Between a drone's flat-twin engine and its 5 mm aluminium mounting plate there must be a 73 mm gap, measured face to face, for the throttle servo and cables. Four of these parts hold it open. M5 bolts run from the plate through each one into the engine's back, at the corners of a rectangle 68 mm wide and 52 mm high.

The engine with its exhaust and propeller weighs 3.4 kg, centred 80 mm behind its mounting face, and landings reach 12 g. Each bolt is tightened to about 5 kN. Engine heat, vibration and petrol are all present. At four per aircraft, that is 240 a year.

Equal length matters most here: if one is short, its bolt bends the plate and pulls the engine out of line. A plain round tube, faced square at both ends to 73 mm, is the easiest shape to hold to that.

I saw it from 12 mm 6061-T6 bar and drill it 5.5 mm from each end, so the drill wanders less over the length. The bolt's 5 kN gives 5,000 / 71 = 70 MPa at the chamfered ends, where the section is smallest. A 12 g landing puts about 100 N sideways on each spacer. With both ends held square that bends it by 100 × 73 / 2 = 3.7 N m, or 30 MPa at the chamfered ends, where the bending is greatest. The engine's overhang, taken from the spacers' middle, adds 400 × (80 + 36.5) / (2 × 52) = 450 N along each, well under the bolt's clamping force. The alloy yields above 240 MPa, which leaves room for vibration.

Nylon would creep near the engine and let the bolts go slack. The 0.5 mm chamfers keep the outer edges' burrs off the seats. The bore's edges have no chamfer, so I deburr them lightly after facing.

CAD program (FreeCAD, mm):

```python
"""Engine spacer."""

import FreeCAD as App
import Part
from FreeCAD import Vector

FIREWALL_Y = 1450
CLEAR = {3: 3.4, 4: 4.5, 5: 5.5, 6: 6.6}  # ISO 273 clearance holes
ISOLATOR_H = 12
MOUNT_Y = FIREWALL_Y + ISOLATOR_H
MOUNT_T = 5
ENGINE_Y = 1540


def turned(*profile):
    """A body of revolution about z, from the (diameter, z) corners of its section."""
    points = [Vector(d / 2, 0, z) for d, z in profile]
    section = Part.Face(Part.makePolygon(points + points[:1]))
    return section.revolve(Vector(0, 0, 0), Vector(0, 0, 1), 360)


length = ENGINE_Y - MOUNT_Y - MOUNT_T

result = turned((CLEAR[5], 0), (11, 0), (12, 0.5), (12, length - 0.5), (11, length), (CLEAR[5], length))
Part.show(result)
```
